The output angle of a robot joint is read from a magnet ring on a thin tube, 17.01 mm across, that turns at up to 30 rpm. Design the ring's carrier. Datum is where that seat begins; count rearward.

The ring is 29 mm inside, 44 mm outside and 1.2 mm thick, with its front at 1.5 mm. The tube has a flat on top, 8.3 mm from the axis and 5 mm long, centred at 4.8 mm. A motor shaft spinning at 3,030 rpm ends 0.5 mm in front of the datum, and a hollow 46 mm across turns with it round the ring.

Behind the ring the way narrows: a sensor board with a 25 mm hole from 4 to 5.6 mm, a plate with a 24 mm hole from 7 mm, and a ball bearing on the tube at 8 mm. The ring's height is set with a gauge at assembly. We build 1,200 joints a year.

There is only 1.5 mm of depth in front of the ring, too little for a set screw. The carrier is a thin disc with a boss behind it: 44 mm across and 1.5 mm thick under the ring, then 23 mm across through the board and 0.5 mm into the plate, with 1.0 and 0.5 mm of clearance. It ends at 7.5 mm, 0.5 mm short of the bearing.

The boss wall is 3 mm, which suits a 3 mm long M3 set screw at 4.8 mm. Tightened on the flat, the screw stays below the surface.

The bore is 17.03 mm, a close slide on the tube, so the carrier can be set for height and is drawn only about 0.01 mm off centre. Bore, ring face and the 28.95 mm pilot are turned in one chucking, so that the ring's seat runs true. The ring itself has 0.05 mm of room for glue on the pilot and can sit another 0.025 mm off centre. The 0.035 mm in all, at the ring's mean radius of 18.25 mm, shifts the reading by up to 0.11°, which is mapped against the motor's encoder at the joint's run-in. 6061-T6 turns easily and doesn't disturb the magnets.

The part in OpenSCAD (millimetres):

```openscad
// Output encoder hub.

$fn = 96;

FIT = 0.02;  // clearance of a sliding seat, added to the bore
PRESS = 0.02;  // interference of a press fit: twice the tolerance of a ground or reamed seat
BOND = 0.05;  // room for adhesive in a round seat
EDGE = 0.3;
TUBE_END_D = 17;  // bore of a 6803 bearing
TUBE_SEAT_D = TUBE_END_D + PRESS / 2;  // k5: more would close this thin bearing's play
OUTPUT_HUB_X = 30;
OUTPUT_BOSS = [23, 7.5];  // it ends 0.5 short of the tube's bearing
OUTPUT_SET_Z = 4.8;
OUTPUT_RING = [29, 44];
RING_X = 31.5;
RING_PILOT = 0.8;
SET_ANGLE = 90;

// Corner (diameter, z) as a point (radius, z).
function point(corner) = [corner[0] / 2, corner[1]];

// Corners (diameter, z) or (diameter, z, chamfer) as plain points (radius, z).
function broken(corners) = let (n = len(corners)) [
    for (i = [0 : n - 1])
        let (corner = corners[i], p = point(corner))
        each len(corner) == 2 ? [p] : [
            for (other = [point(corners[(i + n - 1) % n]), point(corners[(i + 1) % n])])
                p + (other - p) * corner[2] / norm(other - p)
        ]
];

// Half section of a turned piece, to revolve about z.
module section(corners) {
    polygon(broken(corners));
}

// A place on a rim, with its z axis pointing outward.
module radial(angle, radius, z) {
    rotate([0, 0, angle]) translate([radius, 0, z]) rotate([0, 90, 0]) children();
}

OUTPUT_RING_Z = RING_X - OUTPUT_HUB_X;
OUTPUT_HUB_L = OUTPUT_BOSS[1];
OUTPUT_HUB_BORE = TUBE_SEAT_D + FIT;
OUTPUT_HUB_SECTION = [
    [OUTPUT_HUB_BORE, 0, 0.2],
    [OUTPUT_RING[1], 0, EDGE],
    [OUTPUT_RING[1], OUTPUT_RING_Z],
    [OUTPUT_RING[0] - BOND, OUTPUT_RING_Z],
    [OUTPUT_RING[0] - BOND, OUTPUT_RING_Z + RING_PILOT, EDGE],
    [OUTPUT_BOSS[0], OUTPUT_RING_Z + RING_PILOT],
    [OUTPUT_BOSS[0], OUTPUT_HUB_L, EDGE],
    [OUTPUT_HUB_BORE, OUTPUT_HUB_L, EDGE],
];

module hub() {
    difference() {
        rotate_extrude() section(OUTPUT_HUB_SECTION);
        radial(SET_ANGLE, 0, OUTPUT_SET_Z)
            cylinder(h = OUTPUT_BOSS[0], r = 3 / 2);  // M3
    }
}

hub();
```
